We need the left upper arm of a robot that appears to hold a large screen. Separate metal brackets carry the screen; the arm carries itself, the forearm and a visitor's grip. The hand at the forearm's end is fixed to the screen's back with two M4 screws, so the limb is held at both ends. The whole limb should stay near half a kilogram.

Datum: the body's axis and the floor, x to the left, y to the rear. The torso's side is a face at x = 140 mm. A 20 mm square steel bar, a tube with 2 mm walls and 4 mm corners, comes out of it at y = 0, 1,192 mm up, and ends at x = 185. The bar has an M4 thread through both walls from the rear, at x = 165.

Below, the elbow begins at 935 mm, centred on x = 181, y = −18. It is 68 mm wide and 70 mm deep there, with a peg 39.7 mm square, 12 mm corners and 6 mm long pointing up. The base is about 307 mm out on each side; stay inside that. 150 a year, painted, indoors.

A light arm of this bulk has to be hollow, and it is closed at both ends. Rotational moulding in PA6 makes that in one piece, with no seam to bond and a tool that 150 a year can bear. The openings are routed afterwards.

The wall is 3 mm. The shape swells from the elbow's 68 × 70 mm to a shoulder about 106 mm deep, and its outside stays within about 220 mm of the axis. The inner side is cut flat at x = 140.3 mm, a small gap from the torso.

A 20.6 mm square hole there slides over the bar, whose corners let the arm turn by no more than about 3° either way, or 13 mm at the elbow. The clamped shoulder and the hand's screws take up that play. From the rear, a moulded well leads in to the bar. Its floor rests on the bar, and one M4 screw clamps it. No tool forms the floor's inner face, though, and such a wall can come out 20%, or 0.6 mm, too thick or too thin, while the square hole gives only 0.3 mm of play. Left as moulded, a thick floor would set the arm about 1° askew on the bar (0.3 mm in 18 mm), and the hand, 195 mm ahead, about 3 mm aside, where its screw holes give only 1.7 mm; a thin one, once clamped, would set it about 0.7° the other way (0.3 mm in 26 mm), and the hand over 2 mm aside. So the well is 0.6 mm deeper than a 3 mm floor would need, which leaves up to 1.2 mm to take off, and a cutter put in through the square hole, in the same clamping, skims the inner face to y = 10 mm. The finished floor is 2.4 mm thick. The well widens from 11 to about 14 mm so that it leaves the mould, and it hides the screw's head.

A 40 mm square opening below takes the elbow's peg with a 0.15 mm glue line and sets the forearm's direction.

The model, in CadQuery:

```python
"""Left upper arm."""

import math
import cadquery as cq


def sin(degrees):
    return math.sin(math.radians(degrees))


def cos(degrees):
    return math.cos(math.radians(degrees))


CLEAR = {3: 3.4, 4: 4.5, 5: 5.5, 6: 6.6, 8: 9}  # ISO 273 clearance holes
WALL = 3
SHOULDER_X = 140
SEAM = 0.3
UPPER_ARM_ROWS = (  # middle x, half width, front (y, z), back (y, z)
    (181, 34, -53, 935, 17, 935), (181, 36, -52, 1015, 24, 1015), (180, 39, -54, 1090, 33, 1090), (173, 47, -58, 1155, 45, 1155),
    (162, 55, -58, 1200, 48, 1200), (150, 53, -49, 1232, 44, 1232), (138, 39, -33, 1252, 32, 1252), (124, 12, -10, 1262, 10, 1262))
ELBOW_HOLE = (40, 12)
TUBE = 20
STUB_Z = 1192
STUB_SCREW_X = 165
STUB_HOLE = (TUBE + 0.6, TUBE + 0.6, 2.5)
WELL_SKIM = 0.6  # the well's floor is moulded so much too near the bar, and skimmed: its wall can miss by 20% either way


def curvatures(rows):
    """Second derivatives of the natural cubic spline through rows, one station apart."""
    out = [[0.0] * len(rows[0]) for _ in rows]
    for _ in range(30):
        for k in range(1, len(rows) - 1):
            out[k] = [(6 * (p - 2 * m + q) - u - v) / 4 for p, m, q, u, v in zip(*rows[k - 1:k + 2], out[k - 1], out[k + 1])]
    return out


UPPER_ARM_CURVATURES = curvatures(UPPER_ARM_ROWS)


def between(rows, bends, station):
    """The row at any station."""
    k = min(max(math.floor(station), 0), len(rows) - 2)
    b = station - k
    a = 1 - b
    return [a * p + b * q + ((a ** 3 - a) * u + (b ** 3 - b) * v) / 6 for p, q, u, v in zip(*rows[k:k + 2], *bends[k:k + 2])]


def upper_arm_shape(angle, station):
    x, half, y0, z0, y1, z1 = between(UPPER_ARM_ROWS, UPPER_ARM_CURVATURES, station)
    return cq.Vector(x + half * sin(angle), (y0 + y1 + (y0 - y1) * cos(angle)) / 2, (z0 + z1 + (z0 - z1) * cos(angle)) / 2)


def outward(shape, angle, station):
    normal = (shape(angle + 0.05, station) - shape(angle - 0.05, station)).cross(shape(angle, station + 0.005) - shape(angle, station - 0.005)).normalized()
    return normal if normal.dot(shape(angle, station) - shape(angle + 180, station)) > 0 else normal * -1


def beneath(shape, angle, station, depth):
    return shape(angle, station) - outward(shape, angle, station) * depth if depth else shape(angle, station)


def solve(error, guess):
    """Where error comes to nothing, near guess."""
    for _ in range(12):
        miss = error(guess)
        if abs(miss) < 1e-9:
            break
        guess -= miss * 0.001 / (error(guess + 0.001) - miss)
    return guess


def skin(shape, start, end, depth=0, rings=12, points=12, seam=0, sunk=(0, 0), span=180):
    """The solid lofted at a depth under a shape, between two stations. Its flat ends are sunk by so much."""
    def station(angle, at, inward):
        origin = shape(0, at)
        axis = (shape(120, at) - origin).cross(shape(240, at) - origin).normalized()
        axis = axis * math.copysign(1, axis.dot(shape(180, at + 0.01) - shape(180, at)))
        return solve(lambda s: (beneath(shape, angle, s, depth) - origin).dot(axis) - inward, at)

    step = span / points

    def ring(share):
        def point(angle):
            angle %= 360
            first, last = station(angle, start, sunk[0]), station(angle, end, -sunk[1])
            return beneath(shape, angle, first * (1 - share) + last * share, depth)

        def heading(angle):
            return (point(angle + 0.5) - point(angle - 0.5)) * step

        return cq.Wire.assembleEdges([
            cq.Edge.makeSpline(
                [point(first + k * step) for k in range(points + 1)],
                tangents=[heading(first), heading(first + span)],
                parameters=[float(k) for k in range(points + 1)],
                scale=False,
            )
            for first in range(seam, seam + 360, span)
        ])

    return cq.Solid.makeLoft([ring(k / rings) for k in range(rings + 1)])


ELBOW_TOP = (upper_arm_shape(0, 0) + upper_arm_shape(180, 0)) * 0.5


def upper_arm_body(depth=0):
    top, floor = len(UPPER_ARM_ROWS) - 1, TUBE / 2 + WALL - WELL_SKIM - depth
    well = (  # for the shoulder screw
        cq.Workplane(cq.Plane((STUB_SCREW_X, 0, STUB_Z), (-1, 0, 0), (0, 0, -1)))
        .polyline([(0, floor), (5.5 + depth, floor), (7.5 + depth, floor + 50), (0, floor + 50)])
        .close()
        .revolve(360, (0, 0, 0), (0, 1, 0))
        .faces("<Y").edges()
        .fillet(1.5 + depth)
    )
    body = skin(upper_arm_shape, 0, top - 0.3, depth, rings=14, points=6, seam=90, sunk=(depth, depth))
    seam_plane = cq.Face.makePlane(1000, 1000, (SHOULDER_X + SEAM + depth, 0, 1100), (1, 0, 0))
    return cq.Workplane(obj=body.split(seam_plane)).solids(">X").cut(well)


def bar(width, height, radius, length):
    """A rounded bar, drawn out from the shoulder along X."""
    return (
        cq.Workplane("YZ", origin=(SHOULDER_X, 0, STUB_Z))
        .rect(width, height)
        .extrude(length)
        .edges("|X")
        .fillet(radius)
    )


def make_left_upper_arm():
    screw_hole = (
        cq.Workplane(cq.Plane((STUB_SCREW_X, TUBE, STUB_Z), (-1, 0, 0), (0, 1, 0)))
        .circle(CLEAR[4] / 2)
        .extrude(-TUBE)
    )
    elbow_hole = (
        cq.Workplane("XY", origin=ELBOW_TOP.toTuple())
        .rect(ELBOW_HOLE[0], ELBOW_HOLE[0])
        .extrude(2 * WALL)
        .edges("|Z")
        .fillet(ELBOW_HOLE[1])
    )
    return (
        upper_arm_body()
        .cut(upper_arm_body(WALL))
        .cut(bar(*STUB_HOLE, 2 * WALL))  # for the shoulder bar
        .cut(bar(TUBE, TUBE, STUB_HOLE[2], STUB_SCREW_X + 10 - SHOULDER_X))  # skims the well's floor, through that hole
        .cut(screw_hole)
        .cut(elbow_hole)
    )


result = make_left_upper_arm()
```
